Six leads and hoses, a 12 mm bundle, pass through the hollow drive that turns a robot's forearm. A pulley and shaft in that drive spin at up to 3,150 rpm close round them. Design a guard that keeps the two apart.

The guard turns with the forearm. It mounts on the front face of an output flange; take this face as datum. The flange is 8 mm thick with a 27 mm bore and three M3 threads on a 38 mm circle. Behind it the drive's bore is 29 mm, and the spinning pulley ends 79.5 mm behind the datum. In front, screw heads leave a free circle of 50 mm.

Plugs of 10 × 14 mm must pass through. The bundle twists up to 190° each way and rubs on the guard. Some gear grease may reach it. Quantity: 300 a year.

The leads rub inside and a shaft spins outside, so I want a smooth, low-friction plastic that shrugs off grease: acetal, turned from bar.

The tube is 26.8 mm outside. It slips into the flange's 27 mm bore and stays 1.1 mm clear of the spinning 29 mm bore all round. Inside it is 23 mm. A 10 × 14 mm plug measures 17.2 across its corners and passes easily; the wall is 1.9 mm.

It reaches 86 mm behind the datum, 6.5 mm past the pulley, so the leads leave it beyond the last spinning edge.

A collar, 47 mm across and 5 thick, carries three 3.4 mm holes for the M3 screws and stays inside the free 50 mm circle. The mouth at the collar has a 1.5 mm chamfer and the far end 0.5, so that twisting leads meet no sharp corner.

The part in CadQuery (millimetres):

```python
"""J4 cable tube."""

import cadquery as cq

LEAD_IN = 0.5
CLEARANCE = {3: 3.4, 4: 4.5, 5: 5.5, 6: 6.6, 8: 9, 10: 11, 12: 13.5}

SLEEVE_D = 27
SLEEVE_BORE = 23
SLEEVE_LENGTH = 86
FLANGE_D = 47
SCREW_M, SCREW_PCD, SCREW_COUNT, SCREW_GRIP = 3, 38, 3, 5

tube = cq.Workplane("XY").circle(SLEEVE_D / 2 - 0.1).extrude(-SLEEVE_LENGTH)

result = (
    cq.Workplane("XY")
    .circle(FLANGE_D / 2)
    .extrude(SCREW_GRIP)
    .edges("%CIRCLE")
    .chamfer(LEAD_IN)
    .union(tube)
    # cable bore
    .faces(">Z")
    .workplane(origin=(0, 0, 0))
    .hole(SLEEVE_BORE)
    .faces("<Z")
    .edges()
    .chamfer(LEAD_IN)
    .faces(">Z")
    .edges(cq.selectors.RadiusNthSelector(0))
    .chamfer(1.5)
    # J4 tube screws
    .faces(">Z")
    .workplane(origin=(0, 0, 0))
    .polarArray(SCREW_PCD / 2, 0, 360, SCREW_COUNT)
    .hole(CLEARANCE[SCREW_M])
)
```
